Base frame of a toy that clings to walls by suction under its belly. Millimetres; wall z 0, fan inlet x = y = 0. Items marked * repeat half a turn round.

- Leg bars swing about upright axes at y ±76: undersides z 3, bores 6.4 narrowing to 6.1 at z 20.
- Shell spigots on those axes, 3.4 (y −76) and 3.8, end at z 16.4; 1.7 screws from below.
- Wheels 20 x 4 at x ±28.5, axis z 10.
- Gear case feet*: (23.4, −9.7, 7), (23.4, 31.2, 14.6). Fan frame*: (12, −17, 7). Sockets 2.9 wide, 0.7 deep.
- Board, underside z 9.4: screws (−11.5, −23.4), (11.6, −40), (2.4, −51.3); 1.1 locating holes (−14.6, −40.8), (−2.5, −25.9).
- Under the board, worked from below: switch (−4, −48.4), its knob 1.5 square, sliding 2 along x, tip z 1; charging socket 5.9 x 4.5, centred (6.6, −47.15).
- Push rods* slide along y: 3.2 wide, x 17.2, underside z 5.4; at y 10.5 they are 1.5 wide, x 16.35, underside z 4.2.
- Cell 17 x 27 x 6, centred y 34.5.
- Film skirts surround 38 x 74, seats sloping 26°.
- Suction 3 N; seams 0.5 high.
- 100,000 a year.

Everything hangs on this piece, and it is also the roof of the suction cup, so it has to be stiff, closed and thin. I mould it in ABS, parted at the belly. The floor is 0.9 mm thick, from z 1.8 to 2.7. Beams 1.2 mm thick, standing 4.1 above it, carry the suction to the drives' feet, and notches in them guide the push rods. Shallow ribs under the belly stiffen the floor between.

The posts taper from 6.1 to 5.8 mm, which leaves the bars 0.13 a side. They are cored from below for the shell's screws, with a wall of about 1.1 mm at the foot. Their sockets differ, so the shell can't go on backwards. Collars 2.8 mm across locate the drives and fan frame, and two pins locate the board.

Air enters through two rings of slots, crossed by six spokes that run on as ribs below. Two skids at z 0.7 clear a seam while the toy is level.

CAD program (build123d, mm):

```python
"""Chassis."""

import functools
import math
from build123d import *

WALL = 0.9
RIB = 1.0
DRAFT = 1.0
LEAD = 0.3  # lead-in chamfers
PILOT_D, PILOT_DEPTH, CLEAR_D, BOSS_D, WELL_D, LUG_T = 1.35, 4.4, 1.9, 3.5, 3.7, 1.2
DOWEL_D, DOWEL_H = 2.8, 0.6  # collars round the screws, which locate what is screwed on
PIVOT_Y = 76  # legs with head at -, legs with tail at +
WHEEL_D, WHEEL_W, TRACK = 20, 4, 57
AXLE_Z = WHEEL_D / 2
BELLY_Z, FLOOR = 1.8, 0.9
DECK_Z = BELLY_Z + FLOOR
SOLE_Z = 3  # underside of the legs, and the hem of the shell
POST_D = 5.8
POST_Z = 20.2
PIVOT_DRAFT = 0.55
SPIGOT_Z, SPIGOTS = 16.4, [(-PIVOT_Y, 3.4, 8.3), (PIVOT_Y, 3.8, 6.9)]  # y, diameter and depth of the screw's hole: unequal, so that the shell goes on one way only
MODULE = 0.5
AXLE_TEETH = 24
PINION_TEETH = 8
WORM_MODULE = 0.3
WORM_WHEEL_TEETH = 43
WORM_PITCH_D = 2.6
BEARING_PLAY = 0.1
CENTRES = MODULE * (AXLE_TEETH + PINION_TEETH) / 2 - BEARING_PLAY  # the load opens them by 0.15, which leaves a contact ratio of 1.15
IDLER_ANGLE = 6
IDLER = (CENTRES * math.cos(math.radians(IDLER_ANGLE)), AXLE_Z + CENTRES * math.sin(math.radians(IDLER_ANGLE)))  # y, z
WORM_Z = IDLER[1] + (WORM_MODULE * WORM_WHEEL_TEETH + WORM_PITCH_D) / 2
SPLIT_X = 21.4
CASE_DEPTH = 3.3
CASE_WALL = 0.7
CASE_TOP = CASE_DEPTH + CASE_WALL
SEAT_Z = 7  # shoulders of the chassis's low bosses
CASE_FEET = [(-9.7, SEAT_Z), (31.2, WORM_Z - CASE_DEPTH - CASE_WALL)]  # y, z
FOOT_X = SPLIT_X + CASE_TOP / 2
ROD_X = 16.35
ROD_T = 1.5
SPINE_Z = 4.2
ROD_W = 3.2
ROD_Z0 = 5.4
ROD_Z1 = 6.8
STRIP_X = ROD_X + (ROD_W - ROD_T) / 2
ROD_GUIDE_Y = -36.5
ROD_KEEPER_Y = 10.5
GUIDE_PLAY = 0.13
FAN_SCREWS = [(12, -17), (-12, 17)]
INLET_RINGS, INLET_SPOKES, GUARD_R, GUARD_Z = [(1.6, 3.9), (4.8, 7)], 6, 16, 1  # the spokes run on under the belly as ribs
SKIRT_X = 19
SKIRT_Y = 37
SKIRT_SEAT = 1.5
SKIRT_ANGLE = 26
SKID_Y, SKID_Z, WAFFLE_Y, WAFFLE_X, WAFFLE_H = 54, 0.7, (21, 27, 33), (-15, -7.5, 0, 7.5, 15), 0.5
TONGUE_RIB_X, TONGUE_RIB_Z, TONGUE_RIBS_Y, POST_PAD = 2.6, 5.6, [(-53, -71.2), (49, 68.6)], (66, 7, 1.3)  # under each post's root: from y, width, z
DECK = [(4.4, 76), (5.4, 60), (12, 51), (24.4, 43), (27.2, 36), (30, 24), (31.8, 12), (32.4, 0)]  # one quarter of the floor
DECK_RIM_Z, DECK_RIM_Y, BEAM_X, BEAM_Y, BEAM_Z, BEAM_W = 4.2, 42, 30, 19.8, ROD_Z1, 1.2
CELL = (17, 27, 6)
CELL_Y = 34.5
CELL_WALL_Z = 10
BOARD_T = 0.8
BOARD_Z = 9.4
BOARD_SCREWS = [(-11.5, -23.4), (11.6, -40), (2.4, -51.3)]
BOARD_PINS = [(-14.6, -40.8), (-2.5, -25.9)]
BOARD_PIN_D = 1
BOARD_REST = (7.6, -20.9)
CHARGE_AT = (6.6, -46.6)
SWITCH_AT = (-4, -48.4)
KNOB = (1.5, 1.5, 2)
KNOB_TRAVEL = 2


def slope(degrees):
    return math.tan(math.radians(degrees))


def grown(points, by):
    """A polygon with its sides moved outward; by is one distance, or one for each side."""
    corners = [Vector(*p) for p in points]
    sides = [(b - a).normalized() for a, b in zip(corners, corners[1:] + corners[:1])]
    way = math.copysign(1, sum(a.cross(b).Z for a, b in zip(corners, corners[1:] + corners[:1])))
    by = by if isinstance(by, list) else [by] * len(points)
    moved = []
    for k, corner in enumerate(corners):
        a, b, turn = sides[k - 1], sides[k], sides[k - 1].cross(sides[k]).Z
        shift = (a * by[k] - b * by[k - 1]) / turn if abs(turn) > 1e-6 else Vector(b.Y, -b.X) * by[k]
        moved.append(tuple(corner + shift * way)[:2])
    return moved


def stacked(points, levels):
    """A polygon carried through levels of (z, how far grown)."""
    return Solid.make_loft([Wire.make_polygon([(*p, z) for p in grown(points, by)]) for z, by in levels], ruled=True)


def drafted(points, z0, z1, by=0.0, draft=DRAFT):
    """A polygon at z0 that narrows toward z1."""
    return stacked(points, [(z0, by), (z1, by - abs(z1 - z0) * slope(draft))])


def block(x0, x1, y0, y1, z0, z1, draft=DRAFT):
    return drafted([(x0, y0), (x1, y0), (x1, y1), (x0, y1)], z0, z1, draft=draft)


def turned(profile, at=(0, 0)):
    """An (r, z) profile turned about an upright axis."""
    return Solid.revolve(Face(Wire.make_polygon([(r, 0, z) for r, z in profile])), 360, Axis.Z).moved(Location((*at, 0), 37))


def peg(d, z0, z1, at=(0, 0), draft=DRAFT, lead=0.0):
    """A round boss or core pin, d across at z0 and widening toward z1; lead chamfers the end at z0 (negative: flares it)."""
    step = math.copysign(abs(lead), z1 - z0)
    end = [(d / 2 - lead, z0), (d / 2, z0 + step)] if lead else [(d / 2, z0)]
    return turned([(0, z0), *end, (d / 2 + abs(z1 - z0) * slope(draft), z1), (0, z1)], at)


def pilot(z, way, at, depth=PILOT_DEPTH):
    """The cored hole for a tapping screw that enters at z."""
    return peg(PILOT_D, z, z + way * depth, at, -0.55, -0.2)


def collar(z, at):
    """The spigot on a boss whose shoulder is at z."""
    return peg(DOWEL_D, z + DOWEL_H, z - 0.1, at, 0, 0.2)


def post_r(z):
    return POST_D / 2 + (POST_Z - z) * slope(PIVOT_DRAFT)


def slot(a, b, w):
    along = (Vector(*b) - Vector(*a)).normalized() * (w / 2)
    side, a, b = Vector(-along.Y, along.X), Vector(*a), Vector(*b)
    return Wire([Edge.make_line(a + side, b + side), Edge.make_three_point_arc(b + side, b + along, b - side),
                 Edge.make_line(b - side, a - side), Edge.make_three_point_arc(a - side, a - along, a + side)])


def upright(wire, z0, z1):
    return Solid.extrude(Face(wire), (0, 0, z1 - z0)).moved(Location((0, 0, z0)))


def outline(points):
    return Wire.make_polygon([(*p, 0) for p in points])


def both_sides(points):
    return [*points, *[(-p[0], *p[1:]) for p in reversed(points) if p[0]]]


def deck_plan():
    side = [(x, -y) for x, y in DECK] + DECK[-2::-1]
    return both_sides(side)


def turned_round(points):
    """Places on the left drive's side, and the same for the right drive."""
    return [*points, *[(-x, -y, *more) for x, y, *more in points]]


def chassis_wells():
    """What is cored from below: the wells of the pivot screws and the tall pillars of the drives."""
    y, z = CASE_FEET[1]
    return ([peg(WELL_D, SPIGOT_Z - LUG_T, 0, (0, way * PIVOT_Y), 0.6) for way in (1, -1)]
            + [peg(2, z - PILOT_DEPTH - WALL, 0, at, 0.6) for at in turned_round([(FOOT_X, y)])])


@functools.cache
def make_chassis():
    """The floor that carries everything and is the roof of the suction cup"""
    ends, sunk = [(0, way * PIVOT_Y) for way in (1, -1)], DECK_Z - 0.2
    with BuildPart() as chassis:
        # Floor, with a rim that locates the shell's hem
        with BuildSketch(Plane.XY.offset(BELLY_Z)):
            Polygon(*deck_plan(), align=None)
            with Locations(*ends):
                Circle(DECK[0][0] + 0.2)
        extrude(amount=FLOOR)
        rim = upright(outline(deck_plan()), sunk, DECK_RIM_Z) - upright(outline(grown(deck_plan(), -WALL)), 0, 10)
        add(rim & block(-40, 40, -DECK_RIM_Y, DECK_RIM_Y, 0, 10))
        # Pivot posts, each with a thrust collar and a socket for the shell, on tongues that are ribbed above and padded below
        r = POST_D / 2
        post = [(0, sunk), (4, sunk), (4, SOLE_Z - 0.05), (post_r(SOLE_Z), SOLE_Z - 0.05), (r, POST_Z - 0.2), (r - 0.2, POST_Z), (0, POST_Z)]
        add([turned(post, at) for at in ends])
        add([peg(d + 0.1, SPIGOT_Z, POST_Z, (0, y), PIVOT_DRAFT) for y, d, _ in SPIGOTS], mode=Mode.SUBTRACT)
        add([upright(slot((x, y0), (x, y1), WALL), sunk, TONGUE_RIB_Z) for x in (-TONGUE_RIB_X, TONGUE_RIB_X) for y0, y1 in TONGUE_RIBS_Y])
        y, w, z = POST_PAD
        add([upright(slot((0, way * (y + w / 2)), (0, way * PIVOT_Y), w), z, BELLY_Z) for way in (1, -1)])
        # Bosses with collars for the drives and the fan frame; bosses, two locating pins and a rest for the board
        (y0, z0), (y1, z1) = CASE_FEET
        seats = turned_round([(FOOT_X, y0, z0), (*FAN_SCREWS[0], SEAT_Z), (FOOT_X, y1, z1)])
        add([peg(BOSS_D + 0.3, z, sunk, (x, y), 0.6) + collar(z, (x, y)) for x, y, z in seats])
        add([peg(BOSS_D, BOARD_Z, sunk, at, 0.6) for at in BOARD_SCREWS] + [peg(1.8, BOARD_Z, sunk, at) for at in (*BOARD_PINS, BOARD_REST)])
        add([peg(BOARD_PIN_D, BOARD_Z + BOARD_T + LEAD, BOARD_Z, at, 0, 0.25) for at in BOARD_PINS])
        # Two beams carry the suction to the drives' feet. They and four fins are notched to guide the push rods
        rib = lambda x0, x1, y0, y1: block(x0 - w, x1 + w, y0 - w, y1 + w, sunk, BEAM_Z, 0.6)
        notch = lambda x, w, y, z: block(x - w / 2 - GUIDE_PLAY, x + w / 2 + GUIDE_PLAY, y - 1, y + 1, z - 0.1, BEAM_Z + 1, 0)
        (x, y), w = FAN_SCREWS[0], BEAM_W / 2
        ribs = [rib(w - BEAM_X, BEAM_X - w, -BEAM_Y, -BEAM_Y), rib(FOOT_X, FOOT_X, -BEAM_Y, y0), rib(FOOT_X, FOOT_X, BEAM_Y, y1 - 2), rib(x, x, -BEAM_Y, y),
                rib(ROD_X - 1.5, ROD_X + 1.5, ROD_KEEPER_Y, ROD_KEEPER_Y), rib(STRIP_X - 2.4, STRIP_X + 2.4, ROD_GUIDE_Y, ROD_GUIDE_Y)]
        notches = [notch(ROD_X, ROD_T, ROD_KEEPER_Y, SPINE_Z), *[notch(STRIP_X, ROD_W, y, ROD_Z0) for y in (-BEAM_Y, ROD_GUIDE_Y)]]
        with PolarLocations(0, 2):
            add(ribs)
            add(notches, mode=Mode.SUBTRACT)
        add([pilot(z + DOWEL_H, -1, (x, y)) for x, y, z in seats] + [pilot(BOARD_Z, -1, at, BOARD_Z - DECK_Z - 0.1) for at in BOARD_SCREWS], mode=Mode.SUBTRACT)
        # A wall, higher than the cell, shuts it off from the leg arches; the rear beam closes it in front
        x, y, foot = CELL[0] / 2 + 0.3, CELL_Y + CELL[1] / 2 + 0.5, RIB + 0.16
        add(block(-x - foot, x + foot, BEAM_Y, y + foot, sunk, CELL_WALL_Z, PIVOT_DRAFT) - block(-x, x, 0, y, sunk, CELL_WALL_Z, -PIVOT_DRAFT))
        # Underside: the skirts' sloping seat, skids that stay clear while the wheels carry, and rows of shallow cells that stiffen the floor; their ribs end as stops for the skirts' edges
        cup, low = both_sides([(SKIRT_X, -SKIRT_Y), (SKIRT_X, SKIRT_Y)]), BELLY_Z - SKIRT_SEAT * slope(SKIRT_ANGLE)
        add(stacked(cup, [(BELLY_Z, SKIRT_SEAT + 0.6), (low, SKIRT_SEAT + 0.5)]) - stacked(cup, [(BELLY_Z, 0), (low, SKIRT_SEAT)]))
        add([peg(1.6, SKID_Z, BELLY_Z + 0.1, (0, way * SKID_Y), 25) for way in (1, -1)])
        with BuildSketch(Plane.XY.offset(BELLY_Z)):
            with Locations(*[(0, way * y) for y in WAFFLE_Y for way in (1, -1)]):
                Rectangle(2 * (SKIRT_X - 0.1), WALL)
            with Locations(*[(x, way * (WAFFLE_Y[0] + SKIRT_Y - 0.1) / 2) for x in WAFFLE_X for way in (1, -1)]):
                Rectangle(WALL, SKIRT_Y - 0.1 - WAFFLE_Y[0])
        extrude(amount=-WAFFLE_H)
        # Openings: the guarded inlet, wheels, switch and charging socket
        with BuildSketch(Plane.XY.offset(BELLY_Z)):
            for inner, outer in INLET_RINGS[::-1]:
                Circle(outer)
                Circle(inner, mode=Mode.SUBTRACT)
            with PolarLocations(0, INLET_SPOKES // 2, angular_range=180):
                Rectangle(2 * GUARD_R, WALL, mode=Mode.SUBTRACT)
            with Locations((TRACK / 2, 0), (-TRACK / 2, 0)):
                RectangleRounded(WHEEL_W + 1, 15.6, 0.8)
            with Locations(SWITCH_AT):
                RectangleRounded(KNOB[0] + KNOB_TRAVEL + 4, 3.6, 1)
            with Locations((CHARGE_AT[0], CHARGE_AT[1] - 0.55)):
                RectangleRounded(6.7, 5.3, 0.4)
        extrude(amount=FLOOR, mode=Mode.SUBTRACT)
        with BuildSketch(Plane.XY.offset(BELLY_Z)):
            with PolarLocations(0, INLET_SPOKES // 2, angular_range=180):
                Rectangle(2 * GUARD_R, WALL)
        extrude(amount=GUARD_Z - BELLY_Z)
        add(chassis_wells() + [peg(CLEAR_D, SPIGOT_Z + 1, 5, at, 0) for at in ends], mode=Mode.SUBTRACT)
    return chassis.part


result = make_chassis()
```
